This compound gear passes a servo's torque to the output wheel: 52 mN m on the pinion that drives it and 162 mN m out at stall, at up to 145 rpm. It runs on a fixed 1.5 mm steel pin and rests at height 0 on the gear below. From an axis 9.0 mm to one side it is driven by a pinion (10 teeth, module 0.4, 25°, shift +0.4) between 3.7 and 7.05 mm, which stands on a 9.8 mm crown. On the other side, 11.25 mm away, is the output wheel (33 teeth, module 0.5, 25°, shift -0.25), from -0.9 to 3.7 mm, with a 7.5 mm hub above it. A fixed 3.6 mm boss round the pin comes down to 6.35 mm, and the ceiling lies at 7.8 mm. Grease is present, the range is -20 to +60 °C, and 100,000 are made each year.

With 162 / 3 = 54 N on a tooth of the pinion and 26 N on one of the wheel, the teeth decide the material: I estimate 50 and 54 MPa at their roots, too near acetal's 65 once notches count. Glass-filled nylon bears about 105 when damp. The centres give the pinion 12 teeth and the wheel 35.

The pinion is below and runs to 4.15 mm, so the wheel above it clears the output wheel by 0.45 mm. The wheel is 2.9 mm thick and 14.5 mm over its tips, which passes the output hub with less than 0.3 mm.

The fixed boss reaches lower than the wheel's top at 7.05 mm. A socket 4.6 mm wide and 0.9 mm deep takes it in and leaves 0.2 mm of end float. A ring-shaped recess, 1.0 mm deep, thins the web from below. Moulding puts both sets of teeth and the 1.53 mm bore in one half of the tool. Backlash of 0.04 mm comes off the wheel.

The model, in CadQuery:

```python
"""Third gear. The wheel lies on top, round the socket, with room under the cover's ceiling."""

from math import acos, cos, pi, radians, sin, tan
import cadquery as cq

lead_in, root_r = 0.3, 0.4
mesh_3 = (0.4, 10, 35, 0.4, 25, 0.9, 0.04)  # 26 N, 38 / 54 MPa; the glass-filled nylon of the last two gears bears 105
mesh_4 = (0.5, 12, 33, 0.25, 25, 1.0, 0.05)  # 54 N, 50 / 60 MPa
root_height = 0.45  # of the teeth's round roots, in widths of the tooth gap at its narrowest
gear_gap = 0.45  # between wheels that overlap
pin_d = 1.5
gear_play = 0.03
third_face, final_face = 2.9, 3.7
third_wheel_z = final_face + gear_gap
third_h = third_wheel_z + third_face
third_recess_d, third_recess_inner_d, third_recess_h = 10.4, 7.8, 1.0
third_socket_d, third_socket_h = 4.6, 0.9


def level(z):
    return cq.Workplane("XY", origin=(0, 0, z))


def polar(r, angle):
    return r * cos(angle), r * sin(angle)


def gear_sketch(z, module, teeth, shift, pressure_angle, addendum, thinning, meshes_at=0):
    """Involute spur teeth with round roots, tangent to the flanks. A tooth points along +x, or, with meshes_at=180, a gap along -x."""
    alpha = radians(pressure_angle)
    pitch_r = module * teeth / 2
    base_r, tip_r, root_r = pitch_r * cos(alpha), pitch_r + module * (addendum + shift), pitch_r - module * (1.25 - shift)
    half_tooth = (pi / 2 + 2 * shift * tan(alpha) - thinning / module) / teeth + tan(alpha) - alpha
    low_r = max(base_r, root_r)
    gap = 2 * low_r * (pi / teeth - half_tooth + tan(acos(base_r / low_r)) - acos(base_r / low_r))
    foot_r = root_r + root_height * gap
    start_r = max(base_r, foot_r)
    radii = [start_r + (tip_r - start_r) * (k / 4) ** 1.5 for k in range(5)]
    flank = [(r, half_tooth - tan(acos(base_r / r)) + acos(base_r / r)) for r in radii]
    if start_r - foot_r > module / 20:
        flank = [(foot_r, flank[0][1])] + flank
    step = 2 * pi / teeth
    first = pi + step / 2 if meshes_at else 0
    outline = level(z)
    for k in range(teeth):
        mid = first + k * step
        rising = [polar(r, mid - half) for r, half in flank]
        falling = [polar(r, mid + half) for r, half in reversed(flank)]
        outline = (
            outline.spline(rising)
            .lineTo(*falling[0])
            .spline(falling)
            .tangentArcPoint(polar(flank[0][0], mid + step - flank[0][1]), relative=False)
        )
    return outline.wire()


def pinion_sketch(z, mesh, meshes_at=0):
    module, teeth, _, shift, pressure_angle, addendum, _ = mesh
    return gear_sketch(z, module, teeth, shift, pressure_angle, addendum, 0, meshes_at)


def wheel_sketch(z, mesh, meshes_at=0):
    module, _, teeth, shift, pressure_angle, _, backlash = mesh
    return gear_sketch(z, module, teeth, -shift, pressure_angle, 1, backlash, meshes_at)


pinion = pinion_sketch(0, mesh_4, meshes_at=180).extrude(third_wheel_z)
wheel = wheel_sketch(third_wheel_z, mesh_3).extrude(third_face)
recess = (
    level(third_wheel_z)
    .circle(third_recess_d / 2)
    .circle(third_recess_inner_d / 2)
    .extrude(third_recess_h)
)
gear = pinion.union(wheel).cut(recess)

# The socket takes the cover's boss
gear = gear.faces(">Z").workplane(origin=(0, 0, 0)).hole(third_socket_d, third_socket_h)

rounded_levels = (third_wheel_z + third_recess_h, third_h - third_socket_h)
gear = (
    gear.edges("%CIRCLE")
    .filter(lambda e: any(abs(e.Center().z - z) < 1e-4 for z in rounded_levels))
    .fillet(root_r)
)
gear = (
    gear.faces("<Z")
    .workplane(origin=(0, 0, 0))
    .cskHole(pin_d + gear_play, pin_d + 2 * lead_in, 90)
)

result = gear
```
